Through the middle of a hollow joint drive this tube guards a cable bundle of up to 4.8 mm from the rotor, which spins round it at up to 6,000 rpm, and it also turns the magnet that reports the output's angle. Counted from the drive's mounting face, it is bonded in the output carrier's 6.03 mm bore, which runs from 8.1 mm behind the face to 9 mm in front; it passes two sun gears with 6.4 mm bores; and at the rear it carries a ring magnet of 6 mm bore, from 56.6 to 52.6 mm behind the face, and a plastic mouth in the cover, whose outside is at 58.6 mm. The load is only the cable's rubbing, and 5,000 are needed a year.

Between a 4.8 mm cable and a 6.4 mm hole there is 0.8 mm a side for clearance, wall and clearance again. A tube of 6 mm outside and 5.5 mm inside divides it: 0.2 mm to the spinning suns, 0.25 mm of wall and 0.35 mm round the cable.

Such a thin wall should be metal, to stay straight and keep its edge. I take stainless 304, because it is hardly magnetic and so leaves the field of the ring on its end alone. It comes as drawn tube, which I order annealed, because cold drawing makes 304 somewhat magnetic. It then only needs sawing to length and deburring inside and out, since the cable also passes the front edge, which nothing covers.

It is 63.1 mm long. The front end stops 3.5 mm inside the carrier's face, which still leaves 13.6 mm of bonded length. The rear end stops 1 mm inside the cover, where the plastic mouth goes over it and keeps the cable off the sawn edge.

The model, in CadQuery:

```python
"""Large cable tube."""

import cadquery as cq

BEARING_FRONT = 5.5
PARTITION = 1.2
FLOAT = 0.15
WASHER_T = 0.3
BOARD_T = 1.2
BOARD_ROOM = 2.3
TUBE_END = -3

bearing_width = 8
stack = 15
coil = 4.5
face = 6
plate = 3.8
disc = 5.2
tube = (6, 5.5)

bearing_back = BEARING_FRONT - bearing_width
carrier_back = bearing_back - 0.4 - disc
plate_front = carrier_back - face - 2 * FLOAT - WASHER_T
plate_back = plate_front - plate
floor = plate_back - face - 2 * FLOAT - WASHER_T
stack_front = floor - PARTITION - 0.8 - coil
stack_back = stack_front - stack
back = stack_back - coil - BOARD_ROOM - BOARD_T

bore = tube[1]
od = tube[0]
low = back + TUBE_END
high = BEARING_FRONT

ring = (
    cq.Workplane("XY")
    .workplane(offset=low)
    .circle(od / 2)
    .circle(bore / 2)
    .extrude(high - low)
)

result = ring
```
